- Joins a door tube to the hinge pin above it, on an aircraft door. The joint has to open so that the tube can leave sideways.
- Tube and pin are both 34.85 mm in diameter, with their ends 0.5 apart. The middle of that gap is the datum.
- Four 6.33 bolts cross the joint: in the pin at 10.2 and 20.4 above, in the tube at 10.2 and 20.4 below. The two in each piece are at right angles; those at +10.2 and −20.4 are parallel.
- Each bolt has a plain grip of 41.3, including a 1.6 saddle washer under its head, which seats it on a round tube. A second one sits under the nut, beyond the grip.
- The pin's plain head is 30.25 long. The tube is plain for 81 below its end.
- Torque 150 N m, with as little play as possible.
- A fitter must be able to see that the ends have met.
- Wet surroundings. 400 a year.

To free the tube, the sleeve slides down off the pin, so it is a plain cylinder with no inner shoulder. The bore is 34.93, a 0.08 sliding fit. At 61 mm long, it reaches 10.1 past the outer bolts' axes and, once slid down, still sits on the tube's plain length.

The bolts' grip sets the outside: 41.3 − 1.6 = 39.7 mm, a wall of 2.4. Two bolts on each side share the torque, 150 / (2 × 0.0349) = 2.15 kN per wall, which bears at 142 MPa. 42CrMo4 takes that easily, and zinc plating keeps the wet off.

A 4.8 mm sight hole at the middle, 45° between the bolts, shows the gap.

The sleeve is turned and bored from tube in a collet, since jaws would squeeze the thin wall out of round. Its 6.35 holes are drilled small, then reamed through the sleeve and the tube or pin inside it, so bolt play stays at 0.02.

The model, in OpenSCAD:

```openscad
// Upper sleeve.

$fn = 96;

BREAK = 0.4;
SLEEVE_BOLT_HOLE = 6.35;
SLEEVE_D = 39.7;
SLEEVE_BORE = 34.93;
SLEEVE_L = 61;
SLEEVE_PITCH = 10.2;
UPPER_SIGHT_D = 4.8;
SIGHT_ANGLE = -45;

// [z, angle] of the four cross bolts about the middle of the upper (1) or lower (-1) sleeve, from the tube outward.
function sleeve_bolts(side) =
    [for (b = [[-2, 0], [-1, -90], [1, 0], [2, -90]]) [side * b[0] * SLEEVE_PITCH, b[1]]];

// [z, diameter, angle]
UPPER_SLEEVE_HOLES = concat(
    [for (b = sleeve_bolts(1)) [b[0], SLEEVE_BOLT_HOLE, b[1]]],
    [[0, UPPER_SIGHT_D, SIGHT_ANGLE]]
);

// A hole through the axis at height z, pointing outward at that angle.
module across(z, d, angle) {
    translate([0, 0, z])
        rotate([0, 90, angle])
            cylinder(d = d, h = 2 * SLEEVE_D, center = true);
}

module tube() {
    ro = SLEEVE_D / 2;
    ri = SLEEVE_BORE / 2;
    h = SLEEVE_L / 2;

    rotate_extrude()
        polygon([
            [ri + BREAK, -h],
            [ro - BREAK, -h],
            [ro, -h + BREAK],
            [ro, h - BREAK],
            [ro - BREAK, h],
            [ri + BREAK, h],
            [ri, h - BREAK],
            [ri, -h + BREAK]
        ]);
}

difference() {
    tube();
    for (hole = UPPER_SLEEVE_HOLES)
        across(hole[0], hole[1], hole[2]);
}
```
